Design the electronics deck of a test drone, 20 a year, carried on six M3 standoffs at (-72, ±24), (-14, ±32.5) and (64.5, ±32.2) mm from the craft's centre, x rearward. On top it carries a computer with M2.5 holes at x = -106.5 and -48.5, y = ±24.5; a flight controller on a 30.5 mm square centred at x = -5; a power board on 56 x 42 mm centred at x = 47; and a power-inlet bracket with M3 screws at (21, -30.5) and (50, -30.5). Posts under the battery stand at (-14, ±32.5) and (74, ±32) and together bring up to 36 N in a full climb; the rear pair needs M3 threads here. Four soldered 4 mm supply leads rise at x = 65 to 72, within 15 mm of the centreline, and the deck must come off without cutting them. Leads also rise beside the flight controller, on its right (+y), and to sockets under its middle. Bare solder joints lie close above and below.

Boards sit on both sides, so the deck must insulate. I rout it from 2 mm phenolic laminate; the load is light and falls close to the standoffs. The rear battery posts stand only 9.5 mm from a standoff, and the front ones directly over theirs.

The outline is 191 mm long and 73 mm wide, narrowing to 58 mm under the computer. At the rear a slot 32 mm wide runs in from the edge to x = 46. The inlet's leads are soldered to the power board, so the board and the bracket are both unscrewed and stay behind. The deck is then lifted 2 mm, so that its rear press nuts clear the standoffs, and slides forward, and the four leads leave through the open end.

Sixteen 4.2 mm holes take press nuts for the boards, the bracket and the rear posts, so no loose nut has to be held behind the deck. Six 3.2 mm holes match the standoffs.

A 22 x 8.4 mm window to the right of the flight controller passes the sensor leads. A larger one on the centreline opens the way to the sockets under the flight controller. The window under the computer saves weight.

The part in CadQuery (millimetres):

```python
"""Top plate."""

import math
import cadquery as cq


def sin(a): return math.sin(math.radians(a))


def cos(a): return math.cos(math.radians(a))


SIDES = (-1, 1)  # left, right
AX, AY = 140, 163  # motor axes from the centre
ARM_ANGLE = {-1: 52, 1: 60}  # front and rear arms, from the long axis
M3_HOLE = 3.2
CLINCH_HOLE = 4.2
ARM_BOLTS = {-1: (166, 190), 1: (151, 174)}
TOP_T = 2


def both(points):
    """Each point on the left and on the right."""
    return [(x, s * y) for x, y in points for s in SIDES]


def outline(half):
    """A closed outline from its half on one side of the X axis."""
    return [(x, -y) for x, y in half] + [(x, y) for x, y in reversed(half)]


def on_arm(end, along):
    return (end * (AX - along * cos(ARM_ANGLE[end])), AY - along * sin(ARM_ANGLE[end]))


REAR_POSTS = both([on_arm(1, ARM_BOLTS[1][0])])
NOSE_POSTS, WAIST_POSTS, TRAY_NUTS = both([(-72, 24)]), both([(-14, 32.5)]), both([(74, 32)])
STACK_PITCH = 30.5
FC_X = -5  # centre of the flight controller
FC_SCREWS = both([(FC_X + s * STACK_PITCH / 2, STACK_PITCH / 2) for s in SIDES])
COMPUTER_X = -110
COMPUTER_SCREWS = both([(COMPUTER_X + 3.5, 24.5), (COMPUTER_X + 3.5 + 58, 24.5)])
POWER_X = 47
POWER_PITCH = (56, 42)
POWER_SCREWS = both([(POWER_X + s * POWER_PITCH[0] / 2, POWER_PITCH[1] / 2) for s in SIDES])
BRACKET_Y = -30.5
BRACKET_SCREWS = [(21, BRACKET_Y), (50, BRACKET_Y)]
TOP_OUTLINE = [(-112, 29), (-30, 29), (-21, 36.5), (79, 36.5), (79, 16), (46, 16)]  # open to the rear, so that it comes off past the four supply leads
TOP_WINDOWS = [(-68, 0, 70, 34), (12, 0, 56, 21), (FC_X, 23, 22, 8.4)]

screws = REAR_POSTS + NOSE_POSTS + WAIST_POSTS
nuts = TRAY_NUTS + BRACKET_SCREWS + FC_SCREWS + COMPUTER_SCREWS + POWER_SCREWS

plate = cq.Workplane("XY").polyline(outline(TOP_OUTLINE)).close().extrude(TOP_T).edges("|Z").fillet(4)

for x, y, length, width in TOP_WINDOWS:
    window = cq.Workplane("XY").center(x, y).rect(length, width).extrude(TOP_T).edges("|Z").fillet(4)
    plate = plate.cut(window)

plate = plate.faces(">Z").workplane(origin=(0, 0, 0)).pushPoints(screws).hole(M3_HOLE)
plate = plate.faces(">Z").workplane(origin=(0, 0, 0)).pushPoints(nuts).hole(CLINCH_HOLE)

result = plate
```
